- Keeps sleeves and door frames off two neighbouring propellers on one side of an indoor quadcopter.
- Datum: midway between the two rotor axes, at the height of the post tops; x outward, y fore and aft.
- Rotors at (0, ±42.5), propellers 76.2 mm across. The blade tips turn about 1.5 mm above the post tops.
- Six posts, 5 mm across, each taking a 2 mm screw: (44.2, ±42.5), (0, ±86.7) and (−38.4, ±18.6).
- The camera mount reaches out to x = −44.5 at y = ±62.5.
- Two standoffs of the frame, 5 mm across, rise past the guard at (−47.25, ±51).
- Room: x up to 60, y within ±100.
- Load: 2 N pushed sideways from outside; the blades must stay free.
- It must lift off with the propellers in place.
- Six a year.

Two hoops in one flat piece, joined midway between the rotors, make a figure 3. Printed flat in PETG, the perimeters run unbroken round both hoops, so a side push bends the plastic along its lines.

The inner radius is 41.2 mm: 3.1 mm to the blade tips, and open enough to lift off over the propellers. The hoops are 2.8 mm wide and 2 mm thick, which puts the tips level with them. I estimate that 3 N closes the gap, against 2 N asked; this needs a test.

Toward the body the hoops stay open and end in tapered eyes on the inner posts. At y = ±62.5 the hoop's outer edge is at x = −39.2, 5 mm from the camera mount. The standoffs are closer: the hoops pass them with 1.5 mm to spare, so there is little room to widen the hoops here. Three small notches in each hoop's inner edge are backed by bumps outside, so 2.7 mm of width remains there.

The model, in build123d:

```python
"""Guard. Two open hoops in a figure 3, drawn about the point midway between their two motors."""

import math
from build123d import *

MOTOR_X, MOTOR_Y = 60, 42.5
M2_CLEAR = 2.2
POST_R = 44.2
INNER_POST = (21.6, 18.6)
GUARD_T = 2
HOOP_IN, HOOP_OUT = 41.2, 44
EYE_R, END_R, END_TAPER = 2.6, 3.2, 24
NOTCH_R, BUMP_R, BUMP_H = 1, 4, 0.9
CUSP_X, CROTCH_R = 66.5, 2


def kinks(plan, centre, reach):
    """The sharp corners of a sketch in progress that lie within reach of a point."""
    ends = [(e.position_at(t), e.tangent_at(t)) for e in plan.edges() for t in (0, 1)]
    ways = lambda v: [way for at, way in ends if (at - Vector(v)).length < 1e-5]
    near = [v for v in plan.vertices() if (Vector(v) - Vector(*centre)).length < reach]
    return [v for v in near if ways(v)[0].cross(ways(v)[1]).length > 0.02]


def polar(radius, angle, centre=(0, 0)):
    return centre[0] + radius * math.cos(math.radians(angle)), centre[1] + radius * math.sin(math.radians(angle))


centre, end = (0, MOTOR_Y), (INNER_POST[0] - MOTOR_X, INNER_POST[1])
end_angle = math.degrees(math.atan2(end[1] - MOTOR_Y, end[0])) % 360
cusp = (CUSP_X - MOTOR_X, 0)
cusp_angle = math.degrees(math.atan2(-MOTOR_Y, cusp[0]))
eyes = [polar(POST_R, a, centre) for a in (0, 90)]
with BuildSketch() as taper:
    with Locations(end):
        Circle(END_R)
    with Locations(polar((HOOP_IN + HOOP_OUT) / 2, end_angle - END_TAPER, centre)):
        Circle((HOOP_OUT - HOOP_IN) / 2 - 0.1)
    make_hull()
with BuildSketch() as hoop:
    with Locations(centre):
        Circle(HOOP_OUT)
    Polygon(centre, polar(2 * HOOP_OUT, end_angle - 2, centre), polar(2 * HOOP_OUT, cusp_angle, centre), align=None, mode=Mode.SUBTRACT)
    with Locations(*eyes):
        Circle(EYE_R)
    with Locations(centre), PolarLocations(HOOP_OUT + BUMP_H - BUMP_R, 3, -45, 270):
        Circle(BUMP_R)
    for angle in range(-45, 136, 45):
        fillet(kinks(hoop, polar(HOOP_OUT, angle, centre), 4), 3)
    add(taper.sketch)
    with Locations(centre):
        Circle(HOOP_IN, mode=Mode.SUBTRACT)
        with PolarLocations(HOOP_IN, 3, -45, 270):
            Circle(NOTCH_R, mode=Mode.SUBTRACT)
    split(bisect_by=Plane.XZ, keep=Keep.BOTTOM)
with BuildPart() as guard:
    with BuildSketch() as plan:
        add(hoop.sketch)
        mirror(about=Plane.XZ)
        with Locations(cusp):
            Circle(math.hypot(cusp[0], MOTOR_Y) - HOOP_IN - 0.01)
        fillet(kinks(plan, (math.sqrt(HOOP_OUT ** 2 - MOTOR_Y ** 2), 0), 1), CROTCH_R)
    extrude(amount=GUARD_T)
    with Locations(*[(x, side * y) for x, y in (*eyes, end) for side in (1, -1)]):
        Hole(M2_CLEAR / 2)

result = guard.part
```
